Design the robot's half of a manual tool changer. It stays on the flange, and the tool's half must come off with a hex key from the side.

z = 0 is the flange's face, toward the tool positive. The flange is ISO 9409-1-50-4-M6: four M6 on Ø50 at 45°, a recess Ø31.5 and 6 mm deep, and a 6 mm pin at x = −25 that stands out 17 mm and also clocks the tool's half. That half seats at z = 12 and has a Ø24.96 stud reaching back to z = −2. In the stud are two conical seats, on +y and −y at z = 6.3, for M8 cone-point screws. Tightened, these pull the halves together with about 6 kN. The joint must not open under 200 N m of tilt. 1,000 a year.

Tilt tips the tool's half over the rim, so the radius decides. At Ø71, with a 0.5 mm chamfer, 6 kN × 35 mm = 210 N m, so the halves don't come apart at 200. But the far edge lifts much sooner, once tilt has taken the pressure off it: on a face from Ø27 to Ø70, at 6 kN × (35² + 13.5²) / (4 × 35) mm = 60 N m.

So two M8 screws and a plain face would miss the need by 140 N m. I mend both. The face is sunk 0.3 mm inside Ø62, so that only its rim touches, clear of the counterbores: that lengthens the lever from 10 to (35² + 31²) / (4 × 35) = 15.6 mm. And the screws are M10. Pull goes with torque over diameter, so where M8 screws give 6 kN at 8 N m, these give 6 kN × 24/8 × 8/10 = 14.4 kN at 24 N m. The joint then stays shut up to 14.4 kN × 15.6 mm = 225 N m.

M10 threads need a ring 14 mm high, which leaves 2 mm of metal under them and 1.7 mm above. That departs from the brief's sizes for the tool's half, so I ask its designer to seat it at z = 14, to make its stud 16 mm long, so that it still reaches z = −2, and to cut the two seats for M10 cone points at z = 7.3. The flange's pin can stay, as it still reaches 3 mm into the tool's half.

The M10 threads run radially from rim to bore at z = 7. The stud's seats lie 0.3 mm further out, so the cones bear on one flank and draw the stud in. Each thread has 23 mm of wall, far more than the screw needs.

I turn the ring from 7075-T6, whose strength suits threads that are used often. A Ø31.46 neck, 4 mm long, centres it in the flange, and the Ø25 bore centres the stud. The M6 heads sit in counterbores on a 4 mm floor, 4 mm below the seating face. The pin passes through a 6.1 mm hole.

The part in FreeCAD (millimetres):

```python
"""Changer ring. The robot's half of the tool changer, which stays on the flange."""

import math

import FreeCAD as App
import Part
from FreeCAD import Vector

CLEAR = {2.5: 2.9, 3: 3.4, 4: 4.5, 5: 5.5, 6: 6.6, 8: 9, 10: 11, 12: 13.5, 16: 18}
COUNTERBORE = {4: 8, 5: 9.5, 6: 11, 8: 14}
CLOSE = 0.04
LEAD_IN = 0.5
PIN_PLAY = 0.1
ISO_RECESS = 31.5
ISO_PCD = 50
ISO_M = 6
ISO_PIN = 6
CHANGER_D = 71
CHANGER_RING_H = 14
CHANGER_LAND = 62  # the tool's half touches only outside this diameter
CHANGER_SINK = 0.3
CHANGER_FLOOR = 4
STUD_D = 25
LOCK_M = 10  # tightened to 24 N m


def polar(r, angle):
    return r * math.cos(math.radians(angle)), r * math.sin(math.radians(angle))


def circle_of(pcd, count, start=0.0):
    return [polar(pcd / 2, start + 360 * k / count) for k in range(count)]


def outline(points):
    """A polygon in the XZ plane."""
    corners = [Vector(x, 0, z) for x, z in points]
    return Part.Face(Part.makePolygon(corners + corners[:1]))


def drill(shape, points, d, z, depth):
    """Holes from the level z."""
    return shape.cut([Part.makeCylinder(d / 2, depth, Vector(x, y, z)) for x, y in points])


ISO_HOLES, ISO_PIN_AT = circle_of(ISO_PCD, 4, 45), [polar(ISO_PCD / 2, 180)]


def changer_ring_profile():
    rim, pilot, bore, top, c = CHANGER_D / 2, (ISO_RECESS - CLOSE) / 2, STUD_D / 2, CHANGER_RING_H, LEAD_IN
    land, sunk = CHANGER_LAND / 2, top - CHANGER_SINK
    return [(bore, -4), (pilot - c, -4), (pilot, c - 4), (pilot, 0), (rim - 1, 0), (rim, 1), (rim, top - c), (rim - c, top),
            (land, top), (land, sunk), (bore + 1, sunk), (bore, sunk - 1)]


part = outline(changer_ring_profile()).revolve(Vector(0, 0, 0), Vector(0, 0, 1), 360)
part = drill(part, ISO_HOLES, CLEAR[ISO_M], 0, CHANGER_RING_H)
part = drill(part, ISO_HOLES, COUNTERBORE[ISO_M], CHANGER_FLOOR, CHANGER_RING_H)
part = drill(part, ISO_PIN_AT, ISO_PIN + PIN_PLAY, 0, CHANGER_RING_H)
lock = Part.makeCylinder(LOCK_M / 2, 2 * CHANGER_D, Vector(0, -CHANGER_D, CHANGER_RING_H / 2), Vector(0, 1, 0))
part = part.cut(lock)

result = part.removeSplitter()
Part.show(result)
```
